While a self-priming pump clears air from its suction pipe, water circulates through a 4.5 mm hole, which a small valve must shut once pressure builds. The valve sits on a flat plastic face in clean, cold water; from a 1.7 mm pilot hole in that face, the water hole's centre is 22 mm away, and two pins at 8 mm leave 7.9 mm between them. It has to stand open unloaded, close at roughly 1.1 bar, stay shut up to 5.8 bar and reopen by itself at each stop, in 20,000 pumps a year.

A single strip of spring steel can be valve, hinge and return spring at once. It is 0.25 mm thick and 7.5 mm wide, which covers the hole by 1.5 mm a side and runs between the pins with 0.2 mm to spare.

The root lies flat to 4 mm past the screw's centre. From there the leaf rises at 6 degrees, so it stands 1.9 mm above the hole's centre, 18 mm from the bend. Pressing it shut takes about 3 × 190,000 × 0.0098 × 1.9 / 18³ = 1.8 N. On the hole's 15.9 mm² that is 1.1 bar. Thickness counts by its cube: 0.3 mm strip would need 2 bar.

Shut, the bend sees 1.8 × 18 / 0.078 = 415 MPa. Spring-hard 301 takes that at every start without setting, and it doesn't rust. The leaf is stamped from strip and bent once, round a 3 mm radius, twelve times the thickness, so the hard steel doesn't crack.

The part in build123d (millimetres):

```python
"""Priming leaf. Stands off the return hole, unloaded, until about 1.1 bar shuts it."""

import math
from build123d import *

LEAF_T = 0.25
LEAF_W = 7.5
LEAF_ANGLE = 6
LEAF_ROOT = 4
LEAF_FREE = 22


def outline(*corners):
    """A polygon; a third number rounds that corner."""
    with BuildSketch() as sketch:
        Polygon(*[c[:2] for c in corners], align=None)
        for u, v, radius in (c for c in corners if len(c) == 3):
            fillet(sketch.vertices().sort_by_distance((u, v, 0))[0], radius)
    return sketch.sketch


def prism(sketch, z0, z1, draft=0.0, at=Location(), mode=Mode.ADD):
    """Extrudes a sketch from z0 to z1, narrowing by the draft."""
    solid = Solid.extrude(sketch.face(), (0, 0, abs(z1 - z0)))
    if draft:
        solid = solid.draft(solid.faces().sort_by(Axis.Z)[1:-1], Plane.XY, draft)
    return add(at * Pos(0, 0, z0) * (solid if z1 > z0 else solid.mirror(Plane.XY)), mode=mode)


def polar(r, degrees):
    return r * math.cos(math.radians(degrees)), r * math.sin(math.radians(degrees))


ACROSS = Plane.XZ.location

dx, dz = polar(LEAF_FREE, LEAF_ANGLE)
nx, nz = polar(LEAF_T, LEAF_ANGLE + 90)
with BuildPart() as leaf:
    prism(outline((-LEAF_ROOT, 0), (LEAF_ROOT, 0, 3 + LEAF_T), (LEAF_ROOT + dx, dz), (LEAF_ROOT + dx + nx, dz + nz), (LEAF_ROOT + nx / 2, LEAF_T, 3), (-LEAF_ROOT, LEAF_T)),
          -LEAF_W / 2, LEAF_W / 2, at=ACROSS)
    Hole(1.2)

result = leaf.part
```
